The moving member of a microscope focus drive carries a 5 kg stage, centred 100 mm out, over ±8.5 mm. Millimetres from the centre line of its stage face: x across, y along travel (0 at the fixed plate's front at mid-travel), z into the drive.

- Stage holder: dovetail 45 wide, 6 high, 60° flanks; M4 pin at y 95.
- Fixed channel: 48 wide, floor at z 27.
- Tracks: x ±23.25, z 18; crossed 5 mm rollers on bonded steel strips 1 × 4.2 × 117. M3 screws with 5.6 heads must keep strips and roller cages in.
- Nut block: foot 16 wide, 22 long, 8 high, front at y 19, M4 threads at (±4.5, 23.5) and (±4.5, 36.5), screwed from the stage side. A jam pushes it with 1 kN at z 58.
- Stop screw: M4 at y 80, toward the channel floor.
- At mid-travel, M4 screws with 7 mm heads at (±12, 51.5) must be reachable through the slide.

600 a year, in room air.

Aluminium keeps the moving mass low, and since steel strips take the rolling contact, a milled and anodised body is enough. It is 45 mm wide and 26.5 mm high, leaving 0.5 mm under the channel floor.

The nut block decides the back. Its pocket is 8 mm deep and 23 mm wide: the 16 mm foot plus two 3.5 mm corner radii, so the front flank is flat over the foot's full width. That flank squares the block and takes thrust toward the front. The pocket is 0.5 mm longer than the foot, so the foot bears at the front only. The screw heads seat 9.5 mm below the stage face and clamp 9 mm of metal.

Each side has a V seat. At its ends, flat notches give the M3 keeper screws a square seat. The stage face is relieved by 0.5 mm over the middle 36 mm, so the holder rests on two outer lands. Two 8 mm through holes pass the 7 mm screw heads and the key.

The part in CadQuery (millimetres):

```python
"""Slide. Origin: on the dovetail's face, level with the plate's front. The 45 mm, 60 degree dovetail takes the stage holder."""

import math
import cadquery as cq

MID_Y = 25  # middle of the nut block's thickness above its foot
PITCH = {2: 0.4, 3: 0.5, 4: 0.7}
CLEAR = {2: 2.4, 3: 3.4, 4: 4.5}
COUNTERBORE = 8  # for M4
DRILL_POINT = 118
SHOULDER_X = 24
STOP_Y = 80
TRACK_Z = 18
ROLLER_D = 5
RACE_T = 1
BOND = 0.05  # film of epoxy under each race
VEE = (ROLLER_D / 2 + RACE_T + BOND) * math.sqrt(2)  # from a track's middle to the root of each V seat
SLIDE_W, SLIDE_H, SLIDE_FRONT = 45, 26.5, -8
SLIDE_L = 130
NOSE_L, NOSE_H = 7, 11
DOVETAIL_NECK, DOVETAIL_H, DOVETAIL_ANGLE, DOVETAIL_EDGE = 40, 6, 60, 0.5
LIP_Z = 9.5
FACE_RELIEF_W, FACE_RELIEF = 36, 0.5
KEEPER_END, KEEPER_X, KEEPER_THREAD = 3.5, 19.5, 7
SEAT_W, SEAT_R, SEAT_PLAY, SEAT_LEAD_IN = 23, 3.5, 0.5, 0.5  # pocket for the nut block's foot
BLOCK_SCREW_X = 4.5
BLOCK_SCREW_PITCH = 13
BLOCK_SCREW_SEAT = 9.5
STOP_THREAD = 10
STAGE_PIN_Y, STAGE_PIN_THREAD = 95, 8  # takes the stage holder's locating pin, which is fitted in the microscope
TRACK_X = (SLIDE_W / 2 + SHOULDER_X) / 2
NOTCH_W = 2 * (SLIDE_W / 2 - TRACK_X + VEE)
DOVETAIL_LAND = DOVETAIL_H - (SLIDE_W - DOVETAIL_NECK) / 2 * math.tan(math.radians(DOVETAIL_ANGLE))
BLOCK_T = 12
BLOCK_FOOT_L, BLOCK_FOOT_H = 22, 8
NUT_Y = MID_Y - BLOCK_T / 2
SEAT_L = BLOCK_FOOT_L + SEAT_PLAY
WALL_Y = 45
WALL_T = 13
WALL_SCREW_X = 12
SIDES = (-1, 1)
DOWN = (0, 0, -1)
WALL_SCREWS = [(s * WALL_SCREW_X, WALL_Y + WALL_T / 2) for s in SIDES]
KEEPER_Y = (SLIDE_FRONT + KEEPER_END, SLIDE_FRONT + SLIDE_L - KEEPER_END)
BLOCK_SCREWS = [(i * BLOCK_SCREW_X, NUT_Y + (BLOCK_FOOT_L + k * BLOCK_SCREW_PITCH) / 2) for k in SIDES for i in SIDES]


def across(y):
    """The plane square to the travel at y. Its x and y are the piece's x and z, and it faces the front."""
    return cq.Workplane("XZ", origin=(0, y, 0))


def mouth(at, out):
    """The place of a hole or screw whose mouth or head faces the way out."""
    return cq.Location(cq.Plane(origin=at, normal=out))


def point_of(d):
    """Length of a drill's point."""
    return d / 2 / math.tan(math.radians(DRILL_POINT / 2))


def core_depth(d, depth):
    """How deep the tap drill goes under a blind thread."""
    return depth + 1.6 * PITCH[d]


def tapped(d, depth):
    """The room of a blind thread below z = 0, with the tap drill's end."""
    core, end = d - PITCH[d], core_depth(d, depth)
    outline = [(0, 0), (d / 2, 0), (d / 2, -depth), (core / 2, -depth), (core / 2, -end), (0, -end - point_of(core))]
    return cq.Workplane("XZ").polyline(outline).close().revolve(360, (0, 0, 0), (0, 1, 0)).val()


def vee(root, z, way):
    """Corners of a 90 degree V seat with its root at (root, z), open toward way."""
    return [(root, z), (root + way * VEE, z - way * VEE), (root + way * VEE, z + way * VEE)]


half, neck, rear = SLIDE_W / 2, DOVETAIL_NECK / 2, SLIDE_FRONT + SLIDE_L
slide = (
    across(SLIDE_FRONT - NOSE_L)
    .polyline([(0, FACE_RELIEF), (FACE_RELIEF_W / 2, FACE_RELIEF), (FACE_RELIEF_W / 2, 0), (half - DOVETAIL_EDGE, 0), (half, DOVETAIL_EDGE),
               (half, DOVETAIL_LAND), (neck, DOVETAIL_H), (neck, LIP_Z), (half, LIP_Z), (half, SLIDE_H), (0, SLIDE_H)])
    .mirrorY()
    .extrude(-(NOSE_L + SLIDE_L))
)
slide = slide.cut(
    cq.Workplane("XY", origin=(0, SLIDE_FRONT - NOSE_L / 2, NOSE_H))
    .box(SLIDE_W, NOSE_L, SLIDE_H, centered=(True, True, False))
)

# the pocket's front flank squares the nut block and takes its thrust
slide = slide.cut(
    cq.Workplane("XY", origin=(0, NUT_Y + SEAT_L / 2, SLIDE_H))
    .rect(SEAT_W, SEAT_L)
    .extrude(-BLOCK_FOOT_H)
    .edges("|Z")
    .fillet(SEAT_R)
)
seat_rim = slide.faces(">Z").val().innerWires()[0].Edges()
slide = slide.newObject(seat_rim).chamfer(SEAT_LEAD_IN)

for s in SIDES:
    slide = slide.cut(
        across(KEEPER_Y[0])
        .polyline(vee(s * (TRACK_X - VEE), TRACK_Z, s))
        .close()
        .extrude(KEEPER_Y[0] - KEEPER_Y[1])
    )
for s in SIDES:  # flat seats for the screws that keep races and cage in
    slide = slide.cut(
        cq.Workplane("YZ", origin=(s * KEEPER_X, 0, 0))
        .pushPoints([(SLIDE_FRONT, TRACK_Z), (rear, TRACK_Z)])
        .slot2D(2 * KEEPER_END + NOTCH_W, NOTCH_W)
        .extrude(s * (half - KEEPER_X))
    )
    for y in KEEPER_Y:
        slide = slide.cut(tapped(3, KEEPER_THREAD).moved(mouth((s * KEEPER_X, y, TRACK_Z), (s, 0, 0))))

slide = slide.cut(cq.Workplane("XY").pushPoints(BLOCK_SCREWS).circle(COUNTERBORE / 2).extrude(BLOCK_SCREW_SEAT))
slide = slide.cut(cq.Workplane("XY").pushPoints(BLOCK_SCREWS).circle(CLEAR[4] / 2).extrude(SLIDE_H))
# at mid-travel the drive's two M4 screws pass through these
slide = slide.cut(cq.Workplane("XY").pushPoints(WALL_SCREWS).circle(COUNTERBORE / 2).extrude(SLIDE_H))
slide = slide.cut(tapped(4, STOP_THREAD).translate(cq.Vector(0, STOP_Y, SLIDE_H)))
slide = slide.cut(tapped(4, STAGE_PIN_THREAD).moved(mouth((0, STAGE_PIN_Y, FACE_RELIEF), DOWN)))

result = slide
```
